Job: close the gaps behind a metal front where ten transceiver cages pass through it and one larger metal shroud ends 0.4 mm behind it, so that radio noise stays inside.

Sizes in mm, x from the card's middle, z up from the front's lower edge. The wall runs from x -83 to 106 and z 0 to 22.4, and is flat but for its rounded edges. At its back the cages' two openings run x -55.5 to 6.4 and 10.8 to 103.1, both z 6.85 to 18.05; the shroud's opening has its right edge at x -64.3 and its lower edge at z 6.1. Cages and shroud lie 12° off square to the wall, leaning left toward the back, and the front slides on along them. Where they cross your plane, the cages form two blocks, x -55.2 to 5.4 and 11.1 to 102.1, both z 8 to 17.55. Within a block the cages stand 0.27 mm apart. The shroud's right side stands at x -64.4 and its underside at z 7.2; it fills the corner to the left.

Keep clear of:
- collars 4 in diameter, with a small gate mark beside each, at z 4.7 and x -61, -51.3, -36.1, -20.9, -5.7, 15, 30.2, 45.4, 60.6, 75.8, 91, and one at (-61, 9.2);
- lugs 6.6 wide, up to z 6.2, at x -43.7, 4.5, 53, 98.6.

The front slides over the cages with the gasket already on it. 3,000 a year.

Cages and shroud vary by some tenths, and the front has to slide over them, so the seal must be soft. I use conductive foam, 1.5 mm thick, stuck to the back of the wall.

The foam's two openings are 0.5 mm smaller than the cage blocks on every side, so the foam's edges press on each block all round. They can't reach between neighbouring cages: foam alone would leave eight slits open, 0.27 mm wide and 9.55 mm high, and that is long enough to leak at 10 GHz, where a wave measures 30 mm. So I ask the cages' designer for two spring fingers in each cage's left wall, 0.5 mm proud and level with the foam. They bear on the next cage and part each slit into lengths of about 3 mm. They are rooted toward the cage's mouth and domed at the tip, so that the front still slides on and a cage can still be pressed into the board beside its neighbour. At the left end of each block they press into the foam. The cages' model still lacks these fingers, and needs them before this is made; until then the slits stay open. At the shroud the outline steps down and presses on its right side by about 0.5 mm and on its underside by 0.3 mm.

The collars and lugs all sit low, so their clearances are notches open at the bottom edge. Collar notches are 5.4 mm wide, which leaves room for the gate marks. One reaches up to z 11.3 to take the pair of collars at x -61.

This leaves thin webs: 1.7 mm above most collars, 1.5 mm between collars and lugs, and 1.2 mm beside the shroud. A steel-rule die can't cut those cleanly, so the gasket is laser-cut. The ten webs above the collars lie over the cages' openings, so no wall holds them; the cages press them down onto the collars, where 1.3 mm is left for 1.7 mm of foam.

The part in CadQuery (millimetres):

```python
"""Port gasket, on the back of the wall, which is the floor of a recess in the front.

It lies flat here: x is the card's, y is the height z, and the face at z = FOAM_T sticks to the wall.
"""

from math import cos, radians, tan
import cadquery as cq

BOARD_T = 2
BOARD_Z = 6
BOARD_TOP = BOARD_Z + BOARD_T
CARRIER_T = 1
FACE_H = 23.4
FACE_T = 1
RECESS_X, RECESS_W, RECESS_D, SLOPE = 11.5, 188, 36.5, 15
LUGS, LUG = [(x, 43) for x in (-43.7, 4.5, 53, 98.6)], (6.6, 4.2, 9)  # they lie on a sheet CARRIER_T thick: width, height, reach
FOAM_T, FOAM_GRIP = 1.5, 0.5  # the cages squeeze the port gasket by this all round each block; the slits inside it need fingers that the cages still lack
PIPE_Z = 4.7
COLLAR_D = 4
SLANT, PORT_PITCH, MOUTH_Y = 12, 15.2, 34
PORT_GROUPS = [(-46.8, 4), (19.5, 6)]  # first mouth, number of ports
PORTS = [x + i * PORT_PITCH for x, n in PORT_GROUPS for i in range(n)]
SFP_W = 14
SFP_H = 8.95
CAGE_T = 0.3
SFP_TOP = SFP_H + 2 * CAGE_T
CXP_X = -78.3
SHROUD_W = 28
SHROUD_DROP = 0.8
CXP_SILL = BOARD_TOP - SHROUD_DROP + CAGE_T
CXP_JAMB = CXP_X + SHROUD_W / 2
PORT_LAMPS = [(x - 4.5, RECESS_D, PIPE_Z) for x in PORTS] + [(-61, RECESS_D, z) for z in (PIPE_Z, 9.2)]


def slope(side, y, behind=0):
    """The point at y on the recess's left (-1) or right (1) wall, or some way behind it."""
    return RECESS_X + side * (RECESS_W / 2 + (RECESS_D - y) * tan(radians(SLOPE)) + behind), y


def slanted(x, y, to_y):
    """The point that lies at to_y, along the ports' slant from x, y."""
    return x - (to_y - y) * tan(radians(SLANT)), to_y


def group_span(first, count, play, y):
    """Where a group of SFP+ cages, with some play on each side, crosses y."""
    half = (SFP_W / 2 + CAGE_T + play) / cos(radians(SLANT))
    return [slanted(x, MOUTH_Y, y)[0] for x in (first - half, first + (count - 1) * PORT_PITCH + half)]


left, right, middle = slope(-1, RECESS_D)[0] + 0.5, slope(1, RECESS_D)[0] - 0.3, RECESS_D + FACE_T + FOAM_T / 2
low, high, jamb = PIPE_Z - 1, FACE_H - FACE_T - 1.2, CXP_JAMB - FOAM_GRIP - 0.1
gasket = (
    cq.Workplane("XY")
    .polyline([(left, low), (right, low), (right, high), (jamb, high), (jamb, CXP_SILL), (left, CXP_SILL)])
    .close()
    .extrude(FOAM_T)
)
for group in PORT_GROUPS:
    a, b = group_span(*group, -FOAM_GRIP, middle)
    gasket = gasket.cut(
        cq.Workplane("XY")
        .center((a + b) / 2, BOARD_TOP + SFP_TOP / 2)
        .rect(b - a, SFP_TOP - 2 * FOAM_GRIP)
        .extrude(FOAM_T)
    )
for x, _, z in PORT_LAMPS:  # with room for the gate's vestige beside each collar
    gasket = gasket.cut(
        cq.Workplane("XY")
        .center(x, 0)
        .rect(COLLAR_D + 1.4, 2 * z + COLLAR_D + 0.2)
        .extrude(FOAM_T)
        .edges("|Z")
        .fillet(1)
    )
for x, _ in LUGS:
    gasket = gasket.cut(
        cq.Workplane("XY")
        .center(x, 0)
        .rect(LUG[0] + 0.2, 2 * (FACE_T + CARRIER_T + LUG[1] + 0.1))
        .extrude(FOAM_T)
        .edges("|Z")
        .fillet(0.5)
    )

result = gasket
```
